Top half of a folding quadcopter's body; 100,000 a year. Datum: midway between the rotors, z from the ground, nose toward -y.

- Lower shell: meets at z 41.5. Its side walls have their inner faces at x ±22.3 from y -2 to 12. Screw towers at (±26.4, ±29.5) top out at z 38.5.
- Arm hinges at (±45.4, ±57.6): 8 mm pivots end at z 37.7, each with a 3.7 mm socket 1 mm deep and a loose washer, 1.2 mm thick with a 3.8 mm hole. 1.7 mm screws rise from z 35.5. A foot 63.5 mm out may push up with 10 N.
- Arms: beams and hubs top out at z 41.3 and swing under this shell. Each hub has a 10.8 mm hollow above its pivot for the washer and the motor's wires. Folded, the rear motor pods come in to x ±24.8 near y 0.
- Buttons: 8 mm, at (±11.8, 40.6), flange tops at z 47.1.
- Obstacle sensor: centred at y -17.4, seated at z 57.5. Neck hollow 23.4 x 14.8 mm; clips 6 and 4 mm wide, 8 mm fore and aft, hook at z 53. Its plug needs 6.5 x 3.8 mm at y -20.2.
- Visor: fills the nose up to z 43.7, rising to 48.2 at y -59.8.
- Trims: at (0, 36.5) and (±19, 23.6 and 31.6), on 1.6 mm pegs.

The hinges set the structure. A foot gives 10 x 63.5 = 635 N mm at each, so this shell has to share the load with the pivots. A 6 mm post comes down on each washer and clamps it. Its 3.6 mm pilot passes through the washer into the pivot's socket, and the screw forms its thread up inside the post.

I mould the shell in ABS with a 1.1 mm skin, which thickens to 1.6 mm on top of the shoulders and 1.3 mm under their flutes. The core forms the room and what hangs from the ceiling, such as four bosses for the towers, the button collars and two pads whose undersides at z 53 catch the sensor's clips. Six small ribs reach 1.5 mm below the seam and locate the shells.

A curb 2.5 mm high stands in the sensor's neck with 0.1 mm of play a side. It takes a sideways push, which would otherwise bend the clips.

Collars hang down to z 47.5 over the buttons, 0.4 mm above their flanges, so pressing on the shell doesn't work the switches.

CAD program (CadQuery, mm):

```python
"""Upper shell."""

import math
import cadquery as cq

WALL = 1.1
FLANK = 1.3
DRAFT = 1.0
ROTOR_X, ROTOR_Y, ARM_L, ARM_ANGLE = 85, 100, 58, 47
CORNERS = {"front left": (1, -1), "front right": (-1, -1), "rear left": (1, 1), "rear right": (-1, 1)}
SEAM = 41.5
DECK = 32.2
HULL = [(-73, 28.8, 44.2, 4.5), (-66, 29.4, 48.5, 4.5), (-58, 29.9, 52, 4.5), (-48, 30.3, 54.9, 4.5), (-36, 30.3, 56.7, 4.4), (-25, 29.7, 57.3, 4.1),
        (-16, 27.9, 57.3, 3.7), (-8, 24.1, 56.9, 3.2), (0, 23.6, 56.2, 2.8), (15, 23.6, 54.4, 2.9), (30, 23.6, 52.7, 3.1), (46, 23.6, 50.9, 3.3)]
WAIST, TAIL_Y, TAIL_FULLNESS = 23.6, 61, 2.9
NOSE = [(0, -71.1), (11, -69.8), (19.7, -66.1), (26.1, -61), (29.9, -54.5)]  # plan at the seam, from the middle outward
NOSE_LEAN = 11
VISOR_END = -59.8
VISOR_LOW = 43.7
VISOR_HIGH = 48.2
SCOOP_Y, SCOOP_L, SCOOP_W, SCOOP_DEPTH, GRILLE_SLOTS, GRILLE_PITCH = -50.3, 13, 22, 1.5, 8, 2.6
SHOULDER_R, SHOULDER_L, SHOULDER_TAPER, SHOULDER_TOP, SHOULDER_RISE = 8.7, 50, 4, 45.1, 2.2
BUTTON_X = 11.8
BUTTON_Y = 40.6
BUTTON_D = 8
BUTTON_COLLAR = 47.5
BUTTON_RING = 53.3
RIBBED = (0, 36.5, 10.6, 7.8)  # trims: x, y, size across, size along
SIDE_TRIMS = [(side * 19, y, 6, 3.6) for side in (1, -1) for y in (23.6, 31.6)]
TRIM_T, TRIM_PEG = 1.3, 1.6
LARGE = 1.7
PILOT = 0.8
SHELL_SCREW = (-33.5, 5.2)  # at the root of each shoulder: along it from the hinge, and toward the side to which its arm folds
TOWER_TOP = 38.5
CHIN = ((-52.5, DECK), (-60.5, 39.3))  # the lower shell's underside, which rises to the nose; the visor's cut starts at the height of its upper end
PIVOT_TOP = 37.7
POST_D, POST_PILOT, POST_END, HINGE_SEAT, RETAINER_T = 6, 3.6, 36.8, 35.5, 1.2  # a post of the upper shell is screwed onto each pivot
SENSOR_Y = -17.4
SENSOR_SEAT = 57.5
SENSOR_WALL = 1.1
NECK_L = 25.6
NECK_W = 17
CLIP_Y, CLIP_W, CLIP_Z, CURB_H, CURB_T = 8, {-1: 6, 1: 4}, 53, 2.5, 1.5  # the front clip is wider, so the sensor fits one way only; a curb stands in its neck
SPRUE_PAD = (0, SENSOR_Y + 2.5)
SENSOR_LEAD_Y = -2.8


def tan(angle):
    return math.tan(math.radians(angle))


def polar(r, angle):
    return r * math.cos(math.radians(angle)), r * math.sin(math.radians(angle))


def peg(d, z0, z1, at=(0, 0), draft=DRAFT):
    """A round boss or core pin that is d across at z0 and narrows toward z1."""
    high, foot, way = abs(z1 - z0), cq.Vector(*at, z0), cq.Vector(0, 0, math.copysign(1, z1 - z0))
    if not draft:
        return cq.Solid.makeCylinder(d / 2, high, foot, way)
    return cq.Solid.makeCone(d / 2, d / 2 - high * tan(draft), high, foot, way)


def rib(x0, x1, y0, y1, z0, z1, draft=DRAFT):
    """A rib, pad or pocket that has its full size at z0 and narrows toward z1."""
    wide, long, less = abs(x1 - x0), abs(y1 - y0), abs(z1 - z0) * tan(draft)
    return (
        cq.Workplane("XY", origin=((x0 + x1) / 2, (y0 + y1) / 2, z0))
        .rect(wide, long)
        .workplane(offset=z1 - z0)
        .rect(wide - 2 * less, long - 2 * less)
        .loft(ruled=True)
        .val()
    )


def drafted(plan, z0, z1, inset=0, draft=DRAFT):
    """A wall on plan(inset), which leans in from z0 to z1."""
    low = plan(inset).moved(cq.Location((0, 0, z0)))
    high = plan(inset + abs(z1 - z0) * tan(draft)).moved(cq.Location((0, 0, z1)))
    return cq.Solid.makeLoft([low, high], True)


def between(rows, s):
    """The row at s, on curves that pass through the given rows and never overshoot them."""
    rates = [[(v - u) / (b[0] - a[0]) for u, v in zip(a, b)] for a, b in zip(rows, rows[1:])]
    slopes = [rates[0], *([2 * p * q / (p + q) if p * q > 0 else 0 for p, q in zip(a, b)] for a, b in zip(rates, rates[1:])), rates[-1]]
    k = min(max(sum(row[0] <= s for row in rows) - 1, 0), len(rows) - 2)
    h = rows[k + 1][0] - rows[k][0]
    t = (s - rows[k][0]) / h
    return [(1 + 2 * t) * (1 - t) ** 2 * a + t * (1 - t) ** 2 * h * p + t * t * (3 - 2 * t) * b + t * t * (t - 1) * h * q for a, b, p, q in zip(rows[k], rows[k + 1], slopes[k], slopes[k + 1])]


def pivot(corner):
    """Where an arm's hinge stands, with x along the open arm."""
    sx, sy = CORNERS[corner]
    dx, dy = polar(ARM_L, ARM_ANGLE)
    return cq.Location((sx * (ROTOR_X - dx), sy * (ROTOR_Y - dy), 0), (0, 0, math.degrees(math.atan2(sy * dy, sx * dx))))


def hand(corner):
    """1 where the rotor turns anticlockwise from above; that arm folds clockwise."""
    return CORNERS[corner][0] * CORNERS[corner][1]


def spot(place, *point):
    return (place * cq.Location(point)).toTuple()[0]


SHELL_SCREW_SPOTS = [spot(pivot(c), SHELL_SCREW[0], -hand(c) * SHELL_SCREW[1], 0)[:2] for c in CORNERS]
PIVOT_SPOTS = [spot(pivot(c), 0, 0, 0)[:2] for c in CORNERS]


def hull_rows(inset):
    """Sections from beyond the nose to the tail, inset from the skin: y, half width, height above the seam, fullness."""
    rows, first, last = [], HULL[0][0], HULL[-1][0]
    for k in range(35):
        y = first + (last - first) * k / 34
        (_, half, top, n), a, b = between(HULL, y), between(HULL, y - 0.5), between(HULL, y + 0.5)
        rows.append((y, half - inset * math.hypot(1, b[1] - a[1]), top - SEAM - inset * math.hypot(1, b[2] - a[2]), n))
    _, half, high, n = rows[-1]
    for f in (0.993, 0.96, 0.895, 0.8, 0.69, 0.56, 0.43, 0.29, 0.15):
        run = (TAIL_Y - inset - last) * (1 - f ** TAIL_FULLNESS) ** (1 / TAIL_FULLNESS)
        rows.append((last + run, half * f, (high - 0.11 * run) * f ** 0.7, n))
    return rows


def arch(y, half, high, n):
    """One section of the hull, closed along the seam."""
    lean, turns = min(tan(2.5) * high, 0.3 * half), [k * math.pi / 400 for k in range(401)]
    rise = [math.sin(t) ** (2 / n) if 0 < k < 400 else 0 for k, t in enumerate(turns)]
    fine = [cq.Vector((half - lean * r) * math.copysign(abs(math.cos(t)) ** (2 / n), math.cos(t)), y, SEAM + high * r) for t, r in zip(turns, rise)]
    run = [0]
    for a, b in zip(fine, fine[1:]):
        run.append(run[-1] + (b - a).Length)
    spots = [(sum(r <= s for r in run) - 1, s) for s in [run[-1] * k / 18 for k in range(1, 18)]]
    points = [fine[0], *(fine[i] + (fine[i + 1] - fine[i]) * ((s - run[i]) / (run[i + 1] - run[i])) for i, s in spots), fine[-1]]
    ways = [cq.Vector(-tan(5), 0, way) * (run[-1] / 18) for way in (1, -1)]
    skin = cq.Edge.makeSpline(points, tangents=ways, parameters=[float(k) for k in range(19)], scale=False)
    return cq.Wire.assembleEdges([skin, cq.Edge.makeLine(fine[-1], fine[0])])


def crown(x, y):
    """Height of the hull's skin."""
    _, half, top, n = between(HULL, y)
    return SEAM + (top - SEAM) * (1 - (abs(x) / (half - 0.3)) ** n) ** (1 / n)


def moved_in(points, inset):
    """Points that run anticlockwise, each moved inward."""
    near = [(points[max(k - 1, 0)], points[min(k + 1, len(points) - 1)]) for k in range(len(points))]
    return [(x - inset * (b[1] - a[1]) / math.dist(a, b), y + inset * (b[0] - a[0]) / math.dist(a, b)) for (x, y), (a, b) in zip(points, near)]


def nose_plan(inset):
    side = [*NOSE, (32.5, -47), (34, -39)]
    points = [cq.Vector(x, y, 0) for x, y in moved_in([(-x, y) for x, y in side[:0:-1]] + side, inset)]
    back = [points[-1], cq.Vector(40, TAIL_Y + 5, 0), cq.Vector(-40, TAIL_Y + 5, 0), points[0]]
    front = cq.Edge.makeSpline(points, parameters=[float(k) for k in range(len(points))])
    return cq.Wire.assembleEdges([front, *(cq.Edge.makeLine(a, b) for a, b in zip(back, back[1:]))])


def nose(inset):
    """All that lies behind the nose's leaning face."""
    return drafted(nose_plan, SEAM - 5, SEAM + 20, inset - 5 * tan(NOSE_LEAN), NOSE_LEAN)


def shoulder_plan(inset):
    r = SHOULDER_R - inset
    x, y = polar(r, 90 - SHOULDER_TAPER)
    far, wide = inset - SHOULDER_L, y + (SHOULDER_L - inset + x) * tan(SHOULDER_TAPER)
    corners = [cq.Vector(*p, 0) for p in ((x, y), (far, wide), (far, -wide), (x, -y))]
    end = cq.Edge.makeThreePointArc(corners[-1], cq.Vector(r, 0, 0), corners[0])
    return cq.Wire.assembleEdges([end, *(cq.Edge.makeLine(a, b) for a, b in zip(corners, corners[1:]))])


def upper_shoulder(inset):
    """A low rounded plate that rises toward the body, with a shallow flute along it."""
    top = cq.Plane(origin=(0, 0, SHOULDER_TOP - inset * 1.45), xDir=(1, 0, -tan(SHOULDER_RISE)), normal=(tan(SHOULDER_RISE), 0, 1))
    plate = (
        cq.Workplane(obj=drafted(shoulder_plan, SEAM, SEAM + 8, inset, 4))
        .cut(cq.Workplane(top).rect(200, 200).extrude(20))
        .faces(">Z")
        .edges("not <X")
        .fillet(2.2 - inset)
    )
    if not inset:
        flute = (
            cq.Sketch()
            .polygon([(0.5, -1.7), (0.5, 1.7), (-SHOULDER_L - 3, 4.2), (-SHOULDER_L - 3, -4.2), (0.5, -1.7)])
            .vertices()
            .fillet(1.4)
        )
        plate = plate.cut(cq.Workplane(top).workplane(offset=-0.3).placeSketch(flute).extrude(0.6, taper=-50))
    return plate.val()


def trim_plane(x, y, wide, long):
    """The sloping floor of a trim's pocket."""
    sx = (crown(x + wide / 2, y) - crown(x - wide / 2, y)) / wide
    sy = (crown(x, y + long / 2) - crown(x, y - long / 2)) / long
    return sx, sy, crown(x, y) + 0.15 - TRIM_T


TRIM_SLOPES = {"ribbed": trim_plane(*RIBBED)[:2], "side": (trim_plane(*SIDE_TRIMS[1])[0], 0)}


def sloping(wide, long, slopes, z, high):
    """An upright block whose floor and top slope, with its floor's middle at z."""
    corners = [(sx * wide / 2, sy * long / 2) for sx, sy in ((-1, -1), (1, -1), (1, 1), (-1, 1))]
    floor = cq.Wire.makePolygon([cq.Vector(x, y, z + slopes[0] * x + slopes[1] * y) for x, y in corners], close=True)
    return cq.Solid.extrudeLinear(cq.Face.makeFromWires(floor), cq.Vector(0, 0, high))


def trim_place(trim):
    return cq.Location((*trim[:2], trim_plane(*trim)[2]), (0, 0, 180 * (trim[0] < 0)))


def trim_pocket(trim, inset):
    more = 0.2 + 1.7 * inset
    return sloping(trim[2] + more, trim[3] + more, TRIM_SLOPES["side" if trim[0] else "ribbed"], -inset, 5).moved(trim_place(trim))


def scoop(inset):
    """The shallow ramp in the bonnet, which ends in a grille."""
    rear, front = crown(0, SCOOP_Y) - SCOOP_DEPTH - inset, crown(0, SCOOP_Y - SCOOP_L) - inset
    floors = []
    for up, more in ((0, inset * 0.8), (4, inset * 0.8 + 1.4)):
        edge = [(SCOOP_W / 2 + more, SCOOP_Y + more, rear + up), (SCOOP_W / 2 - 1.2 + more, SCOOP_Y - SCOOP_L - 3, front + up - 3 * (rear - front) / SCOOP_L)]
        floors.append(cq.Wire.makePolygon([cq.Vector(*p) for p in (*edge, *((-x, y, z) for x, y, z in edge[::-1]))], close=True))
    return cq.Solid.makeLoft(floors, True)


def upper_form(inset):
    """The solid form of the upper shell; with an inset, the room inside it."""
    form = cq.Solid.makeLoft([arch(*row) for row in hull_rows(inset)]).intersect(nose(inset)).clean()
    shoulder = upper_shoulder(inset)
    form = form.fuse(*(shoulder.moved(pivot(c)) for c in CORNERS)).clean()
    return form.cut(scoop(inset), *(trim_pocket(trim, inset) for trim in (RIBBED, *SIDE_TRIMS))).clean()


def visor_notch():
    """What the visor takes of the nose."""
    slope, low = (VISOR_HIGH - VISOR_LOW) / (VISOR_END - NOSE[0][1]), CHIN[1][1]
    return (
        cq.Workplane("YZ", origin=(-34, 0, 0))
        .polyline([(VISOR_END + 0.2, low), (VISOR_END + 0.4, SEAM), (VISOR_END, VISOR_HIGH), (VISOR_END - 15, VISOR_HIGH - 15 * slope), (VISOR_END - 15, low)])
        .close()
        .extrude(68)
        .val()
    )


def upper_openings():
    """Buttons, grille, trim pegs, and the sensor's clips and lead."""
    return [*(peg(BUTTON_D + 0.35, BUTTON_COLLAR - 0.5, 55, (x, BUTTON_Y), -0.5) for x in (BUTTON_X, -BUTTON_X)),
            *(rib(x - 0.6, x + 0.6, SCOOP_Y - 0.9, SCOOP_Y + 0.45, 50, 56, -0.5) for x in ((k - (GRILLE_SLOTS - 1) / 2) * GRILLE_PITCH for k in range(GRILLE_SLOTS))),
            *(peg(TRIM_PEG + 0.15, 46.5, 53, (trim[0] + dx, trim[1]), 0) for trim in (RIBBED, *SIDE_TRIMS) for dx in ((0,) if trim[0] else (-3, 3))),
            *(rib(-w / 2 - 0.15, w / 2 + 0.15, SENSOR_Y + s * (CLIP_Y - 1.4), SENSOR_Y + s * (CLIP_Y + 0.56), SENSOR_SEAT, CLIP_Z - 0.5, -0.5) for s, w in CLIP_W.items()),
            lead_window(55, SENSOR_SEAT).moved(cq.Location((0, SENSOR_Y, 0)))]


def lead_window(z0, z1):
    """Lets the sensor's plug through."""
    return rib(-3.25, 3.25, SENSOR_LEAD_Y - 1.9, SENSOR_LEAD_Y + 1.9, z0, z1, 0)


lips = [(side * (WAIST - FLANK - 0.1), y) for side in (1, -1) for y in (-1, 5, 11)]

# what hangs from the ceiling: screw bosses, button collars, pads for the sensor's clips, ribs
room = upper_form(WALL).cut(
    *(peg(4.1, 58, SEAM, at, 0.7) for at in SHELL_SCREW_SPOTS),
    *(peg(POST_D + 2 * 4 * tan(DRAFT), SEAM + 4, SEAM, at) for at in PIVOT_SPOTS),
    *(peg(BUTTON_D + 2.8, 54, BUTTON_COLLAR, (x, BUTTON_Y)) for x in (BUTTON_X, -BUTTON_X)),
    *(rib(-w / 2 - 1.4, w / 2 + 1.4, SENSOR_Y + s * (CLIP_Y - 2.6), SENSOR_Y + s * (CLIP_Y + 2), 60, CLIP_Z) for s, w in CLIP_W.items()),
    *(rib(x - math.copysign(1.8, x), x + math.copysign(1, x), y - 0.75, y + 0.75, 52, SEAM, 0.5) for x, y in lips),
).clean()

seat = cq.Workplane("XY", origin=(0, SENSOR_Y, SENSOR_SEAT))
pad = seat.slot2D(NECK_L + 0.4, NECK_W + 0.4, 90).extrude(-1.1)
# the curb in the sensor's neck takes a push from the side
hollow = seat.slot2D(NECK_L - 2 * (SENSOR_WALL + CURB_T), NECK_W - 2 * (SENSOR_WALL + CURB_T), 90).extrude(CURB_H + 0.5, taper=-DRAFT)
curb = (
    seat.slot2D(NECK_L - 2 * SENSOR_WALL - 0.2, NECK_W - 2 * SENSOR_WALL - 0.2, 90)
    .extrude(CURB_H, taper=DRAFT)
    .faces(">Z")
    .edges()
    .chamfer(0.3)
    .cut(hollow)
)

shell = upper_form(0).fuse(pad.val()).clean()
shell = shell.fuse(curb.val()).clean()
shell = shell.fuse(peg(3.6, SENSOR_SEAT, SENSOR_SEAT + CURB_H, SPRUE_PAD)).clean()
shell = shell.fuse(*(peg(BUTTON_D + 2.8, BUTTON_COLLAR + 1, BUTTON_RING, (x, BUTTON_Y)) for x in (BUTTON_X, -BUTTON_X))).clean()  # rings round the buttons
shell = shell.cut(room, visor_notch()).clean()

# Each post clamps a retainer on its pivot and stands in both by a pilot, so that both shells carry the arm
for at in PIVOT_SPOTS:
    shell = shell.fuse(
        peg(POST_D, SEAM, PIVOT_TOP + RETAINER_T, at),
        peg(POST_PILOT, PIVOT_TOP + RETAINER_T, POST_END + 0.3, at, 0.5),
        peg(POST_PILOT - 0.03, POST_END + 0.3, POST_END, at, 40),
    ).clean()
shell = shell.cut(*(peg(PILOT * LARGE + 0.04, POST_END, HINGE_SEAT + 7.8, at, 0.5) for at in PIVOT_SPOTS)).clean()

# Below the seam the bosses meet the towers, and the ribs locate the shells
shell = shell.fuse(
    *(peg(3.5, SEAM, TOWER_TOP, at) for at in SHELL_SCREW_SPOTS),
    *(rib(x - math.copysign(1.7, x), x, y - 0.65, y + 0.65, SEAM, SEAM - 1.5, 2) for x, y in lips),
).clean()
shell = shell.cut(*upper_openings(), *(peg(PILOT * LARGE + 0.04, TOWER_TOP, TOWER_TOP + 5.7, at, 0.5) for at in SHELL_SCREW_SPOTS)).clean()

result = cq.Workplane(obj=shell)
```
